The recoil of a drone's elastic launcher has to pass from its hollow rail into a ground post. This block joins the two.

Datum: the rail's rear end and its inner floor. The rail is 26 mm wide and 73 mm high inside. M5 screws enter from both sides, 16 mm ahead of the end, at heights of 27 and 53 mm; they also hold outer brackets and buffers. The post is 20 mm thick, turned down to 19.85 mm over its top 53 mm, with its axis 21 mm behind the end and square to the rail. It enters from below and comes out for transport, so clamp it by hand with an M6 wing screw from the rear.

An 8 mm spacer crosses above, 37 mm behind the end, with its centre 76 mm up. At the rail's own height, other parts begin 58 mm behind the end.

The post pushes with 760 N along the rail, 79 mm below the rail's inner floor. Outdoor use; 60 a year.

A solid block of 6061 is milled to one profile, 25.8 mm thick and 72.7 mm high, which slides into the rail with about 0.1 mm on each side. It reaches 54 mm into the rail, and both M5 threads run right through, so each serves screws from the two sides.

Behind the rail, the socket is 20 mm in diameter and 50 mm deep. About its middle, 760 N acts at 79 + 25 = 104 mm, or 79 N·m. The peak pressure on the wall is (760/50 + 6 × 79,000/50²) / 20 = 10 MPa, which is easy for aluminium. There are 10 mm of metal behind the post, and the clamping screw is threaded through them 9 mm above the floor.

The top slopes down towards the rear. Left level at 72.8 mm, it would run into the spacer, whose underside is at 72 mm. The socket has a lead-in for the post, and the block is tumbled and anodised.

The part in FreeCAD (millimetres):

```python
"""Tail block. It carries the brackets, and takes the recoil from the rail to the post in its socket.

x points forward from the M5 screws, y up, and z to the right from the rail's middle.
The rail's rear end is at x = -16, and its inner floor at y = -145.
RAIL_REAR, TAIL_BOLT_Y and POST_Y are places along the rail, counted from a point 639 ahead of that end.
"""

import FreeCAD as App
import Part
from FreeCAD import Vector

Y = Vector(0, 1, 0)


def at(point, way):
    """A place whose z points along way."""
    return App.Placement(Vector(*point), App.Rotation(Vector(0, 0, 1), way))


def rod(d, a, b):
    run = Vector(*b) - Vector(*a)
    return Part.makeCylinder(d / 2, run.Length, Vector(*a), run)


def polygon(points):
    return Part.Face(Part.makePolygon([Vector(*p) for p in points + points[:1]]))


def turned(profile, place):
    """Revolves a closed (radius, z) profile about z."""
    solid = polygon([(r, 0, z) for r, z in profile]).revolve(Vector(0, 0, 0), Vector(0, 0, 1), 360)
    return solid.transformed(place.toMatrix())


RAIL_REAR = -639
BLOCK_HALF, BLOCK_TOP, BLOCK_BOTTOM, BLOCK_BOLTS, BLOCK_BACK, BLOCK_LENGTH = 12.9, -72.2, -144.9, (-92, -118), 16, 54
TAIL_BOLT_Y = RAIL_REAR + BLOCK_BACK
POST_Y, POST_D, POST_SOCKET, POST_SCREW_Z = -660, 20, 50, -136
POST_WALL = 10
TAIL_BLOCK_REAR = POST_Y - POST_D / 2 - POST_WALL - TAIL_BOLT_Y
TAIL_BLOCK_OUTLINE = [(TAIL_BLOCK_REAR, BLOCK_BOTTOM), (BLOCK_LENGTH - BLOCK_BACK, BLOCK_BOTTOM), (BLOCK_LENGTH - BLOCK_BACK, BLOCK_TOP), (-BLOCK_BACK, BLOCK_TOP), (TAIL_BLOCK_REAR, -84)]


def block_body(points):
    body = polygon([(x, y, -BLOCK_HALF) for x, y in points]).extrude(Vector(0, 0, 2 * BLOCK_HALF))
    body = body.makeFillet(2, [e for e in body.Edges if e.BoundBox.ZLength > BLOCK_HALF])
    for z in BLOCK_BOLTS:
        body = body.cut(rod(5, (0, z, -BLOCK_HALF - 1), (0, z, BLOCK_HALF + 1)))
    return body


y, r = POST_Y - TAIL_BOLT_Y, POST_D / 2
piece = block_body(TAIL_BLOCK_OUTLINE)
piece = piece.cut(turned([(0, 0), (r + 0.5, 0), (r, 0.5), (r, POST_SOCKET), (0, POST_SOCKET + 0.6 * r)], at((y, BLOCK_BOTTOM, 0), Y)))
piece = piece.cut(rod(6, (TAIL_BLOCK_REAR, POST_SCREW_Z, 0), (y, POST_SCREW_Z, 0)))

result = piece.removeSplitter()
Part.show(result)
```
